Liquid nitrogen, poured by hand into a funnel, has to turn from straight down into a level pipe; this part is the corner between them. The pipe is stainless, 16 mm outside and 12 mm bore, and its axis is the datum. The funnel's flat foot sits 12 mm above that axis; it is 0.8 mm stainless sheet, about 22 mm across, with a 12 mm outlet. The joint cools from room temperature to −196 °C at each fill, carries the funnel and its charge of about half a kilogram, and must not drip. Forty are made each year.

A bent tube could turn the flow, but it gives the funnel's thin foot nothing to stand on. A short piece of 304 bar gives both neighbours a seat. It matches their metal, so all three shrink alike and can be TIG welded.

The bar is 25 mm across and 22 mm long, a little wider than the funnel's foot, which leaves a ledge for the weld. A 14 mm well goes down from the top to a floor 3 mm thick. It is wider than the funnel's outlet, so the stream drops in freely.

From the side, a 12 mm hole meets the well and continues the pipe's bore. Its outer part is opened to 16.2 mm and stops 8 mm from the well's axis, so the pipe end locates itself. A 16 mm seat would be the pipe's own size, and tube can run 0.1 mm over, so the pipe might not go in; at 16.2 mm even such a tube has 0.1 mm to spare. The body is turned and parted off, then the 12 mm side hole is drilled across it and the seat is milled, since a drill would not leave the flat shoulder that stops the pipe.

The part in CadQuery (millimetres):

```python
"""Funnel socket. Elbow between the funnel and the pipe"""

import cadquery as cq

FILL_PIPE_D = 16
FILL_PIPE_PLAY = 0.2  # on the seat's diameter: tube can run 0.1 over
FILL_PIPE_BORE = 12
FUNNEL_SOCKET_D, FUNNEL_SOCKET_HS, FUNNEL_WELL, PIPE_SEAT = 25, (-10, 12), (14, -7), 8  # well: across, floor; seat: from the axis

bottom, top = FUNNEL_SOCKET_HS
well_d, well_floor = FUNNEL_WELL

socket = (
    cq.Workplane("XY", origin=(0, 0, bottom))
    .circle(FUNNEL_SOCKET_D / 2)
    .extrude(top - bottom)
)
well = (
    cq.Workplane("XY", origin=(0, 0, well_floor))
    .circle(well_d / 2)
    .extrude(top - well_floor)
)

# The pipe enters from -Y
bore = cq.Workplane("XZ").circle(FILL_PIPE_BORE / 2).extrude(FUNNEL_SOCKET_D)
seat = (
    cq.Workplane("XZ", origin=(0, -PIPE_SEAT, 0))
    .circle((FILL_PIPE_D + FILL_PIPE_PLAY) / 2)
    .extrude(FUNNEL_SOCKET_D - PIPE_SEAT)
)

result = socket.cut(well).cut(bore).cut(seat)
```
